A motor's power lead enters a plastic outlet block through a notch that is open toward the motor's body, so that lead and block can be laid in place. Something must fill the notch round the lead and keep splashes out. Heights are from the block's open rim.

- Lead: 7.5 mm thick, axis at 5.8, parallel to the rim.
- Notch in the front wall: 9.4 mm wide at the lead's axis, round above it, and widening by 1° a side to 9.6 mm at the open rim. The wall is 1.6 mm thick at the rim, and its outer face leans back 2°.
- Behind the wall, a pocket 12.4 mm wide, 2.5 mm long and 10.6 mm high, also open to the rim.
- Below the rim, a flat gasket closes the opening.
- It must stay put when the lead is moved or pulled.
- Oil mist; near 95 °C.
- 20,000 a year, slid on the lead by hand.

The seal has to close three ways at once: on the lead, in the notch and on the gasket below. That calls for soft rubber made slightly too large for its notch and pocket. I press it in nitrile, which stands oil mist, from a weighed charge in a mould parted at the back of the flange.

The flange fills the pocket. It is 2.5 mm thick and 12.7 mm wide, 0.15 mm over on each side, and 0.15 mm over in height. It is wider than the notch, so it can't be pulled out through the wall.

A nose of the notch's own shape, 9.55 mm wide, fills the wall. It projects 1.4 mm from the flange, so at the rim it ends 0.2 mm inside the wall's outer face. As that face leans back, the nose is flush with it at the lead's axis and stands 0.17 mm out at the top, which harms nothing.

The bore is 7.28 mm, 3% under the lead, which grips the jacket but still slides on by hand. Flange and nose both run down flat to the rim, so the foot presses on the gasket and leaves no gap.

The model, in OpenSCAD:

```openscad
// Lead bush. Its nose fills the notch in the block's front wall, its flange is shut in behind that wall, and its foot presses on the gasket.
// z = 0 is the flange's back; the lead runs along z.

$fn = 96;
eps = 0.01;

GRIP = 0.97;
DRAFT = 1;  // mouldings
POWER_H = 5.8;
BUSH_D = 9.4;
BUSH_NOSE = 1.6;
BUSH_W = 12.4;
BUSH_T = 2.5;
BUSH_SQUEEZE = 0.15;
POWER_D = 7.5;

module block_face(x0, x1, y0, y1, radius) {
    offset(r = radius) offset(delta = -radius)
        translate([x0, y0]) square([x1 - x0, y1 - y0]);
}

BUSH_L = BUSH_T + BUSH_NOSE - 0.2;

// A notch across the block: round about the lead, and open to the rim.
module arch(d) {
    lean = POWER_H * tan(DRAFT);
    polygon([
        [-d / 2, POWER_H], [-d / 2 - lean, 0],
        [d / 2 + lean, 0], [d / 2, POWER_H]
    ]);
    translate([0, POWER_H]) circle(d = d);
}

half = BUSH_W / 2 + BUSH_SQUEEZE;
top = POWER_H + BUSH_D / 2 + 0.1 + BUSH_SQUEEZE;

difference() {
    union() {
        linear_extrude(BUSH_T) block_face(-half, half, 0, top, 0.4);
        linear_extrude(BUSH_L) arch(BUSH_D + BUSH_SQUEEZE);
    }
    translate([0, POWER_H, -eps])
        cylinder(d = POWER_D * GRIP, h = BUSH_L + 2 * eps);
}
```
